We need the floor plate of a small classroom toy car; everything else is fixed to it. Datum: middle of its top face, x forward, y left, in mm.

- Two steel angles stand on top, with screw holes at x 32.5 and 37.5, y ±35.
- Four axle angles hang below, with holes at x 37.5 and 42.5, and at x -37.5 and -42.5, y ±35.
- A motor bridge is screwed from below at x -7.5 and 17.5, y -2.5.
- Screws are 2.2 mm tapping screws. Those of the bridge bite only in the bridge.
- Four 2 mm steel posts with 0.3 mm end chamfers are pushed in by hand at x -57.5 and -2.5, y ±35.
- A 24 mm pulley turns at x 40, 7.2 below the top face, between y 18.5 and 21.5. Its belt rises to a shaft at x 32.5, 20 above.

The wheels start at y ±39.5; length may reach 135. Pupils add 2 mm rods at 5 mm pitch. The car weighs 155 g. 50,000 a year, indoors.

A plate with this many holes, 50,000 times a year, is an injection moulding. ABS is tough and takes tapping screws. It measures 120 x 75 x 2.5 mm, which leaves 2 mm to the wheels, and its outer edges have 1° of draft.

Slots 3.4 mm wide lighten it. At the front left the bars between three slots are left out over 35 mm, making a window 15.4 mm wide. Otherwise the pulley's rim would hit the bar that starts at y 20.7. With straight walls in the slots and the window, the plate would shrink onto their cores and drag on its way out of the mould. So these walls have 1° of draft too, which narrows the openings towards the underside by 0.04 mm a side.

Ten 1.8 mm pilot holes take the screws of the angles. The bridge's two holes are 2.3 mm, so its screws pass freely.

Each post slides into a 2.04 mm bore and is gripped by four crush ribs on a 1.94 mm circle. Narrow ribs yield where a plain tight hole would strain the wall. A cone stops the post flush with the underside. Spare holes are 1.98 mm. V-grooves 0.6 mm deep underneath let the plate be snapped shorter later.

The model, in build123d:

```python
"""Deck."""

import math
from build123d import *

PITCH = 5
ROD_D = 2
SLIDE_D, RAMP_L = 2.04, 0.2  # the bore that keeps a post square, and the ramp to its ribs' crests
PRESS_D = 1.94
PLATE_HOLE_D = 1.98  # the spare holes
RIBS, RIB_W, RIB_L = 4, 0.25, 1  # a post crushes their crests, so the ABS round it stretches under 1 %
PILOT_D = 1.8  # takes a tapping screw
CLEAR_D = 2.3  # a screw of the motor bridge passes freely
LEAD_IN = 0.3
DRAFT = 1
SIDES = (-1, 1)  # right, left
DECK_L, DECK_W, PLATE_T, PLATE_R = 120, 75, 2.5, 1
EDGE_Y = DECK_W / 2 - PITCH / 2
END_X = DECK_L / 2 - PITCH / 2
SLOT_W, SLOT_R, SLOT_PITCH, SLOT_FIRST, SLOTS = 3.4, 0.4, 6, 7, 5
SLOT_YS = [SLOT_FIRST + k * SLOT_PITCH for k in range(SLOTS)]
SLOT_L = 10 * PITCH
SCORE_PITCH, SCORE_W, SCORE_DEPTH = 10, 1, 0.6
WINDOW_L = 35
POSTS = [(x, side * EDGE_Y) for x in (-END_X, -PITCH / 2) for side in SIDES]
TOWER_X = 35
EAR_HOLES = (4.7, 7.9)
WHEELBASE = 80
FRONT = (WHEELBASE / 2, -PLATE_T - EAR_HOLES[0])
REAR = (-WHEELBASE / 2, -PLATE_T - EAR_HOLES[1])
UPRIGHT_SCREW_XS = (TOWER_X - PITCH / 2, TOWER_X + PITCH / 2)  # the front one also pins the front bracket
BRACKET_SCREW_XS = (FRONT[0] + PITCH / 2, REAR[0] + PITCH / 2, REAR[0] - PITCH / 2)
MOTOR_FLATS = 15.4
MOTOR = (PITCH, MOTOR_FLATS / 2)
HOLDER_Y = -PITCH / 2
HOLDER_SCREWS = 5 * PITCH


def both(values):
    return [side * v for side in SIDES for v in values]


def plate_holes():
    columns = both([PITCH / 2 + k * PITCH for k in range(round(DECK_L / 2 / PITCH))])
    rows = [(x, y) for x in columns for y in both([PITCH / 2, EDGE_Y])]
    bands = [(x, y) for x in both([PITCH / 2, END_X]) for y in both(SLOT_YS)]
    spine = [(x, 0) for x in [0, *both(range(PITCH, SLOT_L + 1, PITCH))]]
    waist = [(0, y) for y in both([y + SLOT_PITCH / 2 for y in SLOT_YS[:-1]])]
    return rows + bands + spine + waist


def socket_outline(depth, d, land):
    """The side of a bore that takes a rod's end, from its mouth at z = 0: lead-in, sliding bore, and the land, which ends at the rod's chamfer."""
    grip = depth - LEAD_IN - land
    return [(SLIDE_D / 2 + LEAD_IN, 0), (SLIDE_D / 2, LEAD_IN), (SLIDE_D / 2, grip - RAMP_L), (d / 2, grip), (d / 2, depth - LEAD_IN)]


def post_socket():
    """The room for a post, down from z = 0: a sliding bore with crush ribs. The post's chamfer stops on a cone when its end is flush"""
    bore, tip = SLIDE_D / 2, ROD_D / 2 - LEAD_IN
    side = [(bore + LEAD_IN, 0), (bore, LEAD_IN), (bore, PLATE_T - (bore - tip)), (tip, PLATE_T)]
    rib = [*socket_outline(PLATE_T, PRESS_D, RIB_L)[2:-1], (PRESS_D / 2, PLATE_T), (bore, PLATE_T)]
    with BuildPart() as room:
        with BuildSketch(Plane.XZ):
            Polygon((0, 0), *[(r, -z) for r, z in side], (0, -PLATE_T), align=None)
        revolve()
        for k in range(RIBS):
            with BuildSketch(Plane.XZ.rotated((0, 0, k * 360 / RIBS))):
                Polygon(*[(r, -z) for r, z in rib], align=None)
            revolve(revolution_arc=math.degrees(2 * RIB_W / PRESS_D), mode=Mode.SUBTRACT)
    return room.part


def slotted_plate(window=False, pilots=()):
    """The plate with its slots and holes: smooth top face on z = 0, snapping grooves in the underside."""
    with BuildPart() as plate:
        with BuildSketch():
            RectangleRounded(DECK_L, DECK_W, PLATE_R)
        extrude(amount=-PLATE_T, taper=DRAFT)
        with BuildSketch():
            with Locations(*[(x, y) for x in both([DECK_L / 4]) for y in both(SLOT_YS)]):
                RectangleRounded(SLOT_L, SLOT_W, SLOT_R)
        extrude(amount=-PLATE_T, taper=DRAFT, mode=Mode.SUBTRACT)
        if window:
            with BuildSketch():  # takes out the two bars between three slots
                with Locations((DECK_L / 2 - PITCH - WINDOW_L / 2, SLOT_YS[2])):
                    Rectangle(WINDOW_L, 2 * SLOT_PITCH)
            extrude(amount=-PLATE_T, taper=DRAFT, mode=Mode.SUBTRACT)
        with BuildSketch(Plane.XZ):
            with Locations((0, -PLATE_T)), GridLocations(SCORE_PITCH, 0, DECK_L // SCORE_PITCH - 1, 1):
                Polygon((-SCORE_W / 2, 0), (SCORE_W / 2, 0), (0, SCORE_DEPTH), align=None)
        extrude(amount=DECK_W / 2, both=True, mode=Mode.SUBTRACT)
        with BuildSketch(Plane.YZ):
            with Locations((0, -PLATE_T)):
                Polygon((-SCORE_W / 2, 0), (SCORE_W / 2, 0), (0, SCORE_DEPTH), align=None)
        extrude(amount=DECK_L / 2, both=True, mode=Mode.SUBTRACT)
        with Locations(*[at for at in plate_holes() if at not in [*pilots, *POSTS]]):
            Hole(PLATE_HOLE_D / 2)
        with Locations(*POSTS):
            add(post_socket(), mode=Mode.SUBTRACT)
        if pilots:
            with Locations(*pilots):
                Hole(PILOT_D / 2)
    return plate.part


with BuildPart() as deck:
    add(slotted_plate(window=True, pilots=[(x, y) for x in UPRIGHT_SCREW_XS + BRACKET_SCREW_XS for y in both([EDGE_Y])]))
    with Locations(*[(MOTOR[0] + x, HOLDER_Y) for x in both([HOLDER_SCREWS / 2])]):
        Hole(CLEAR_D / 2)  # the holder's screws pass freely

result = deck.part
```
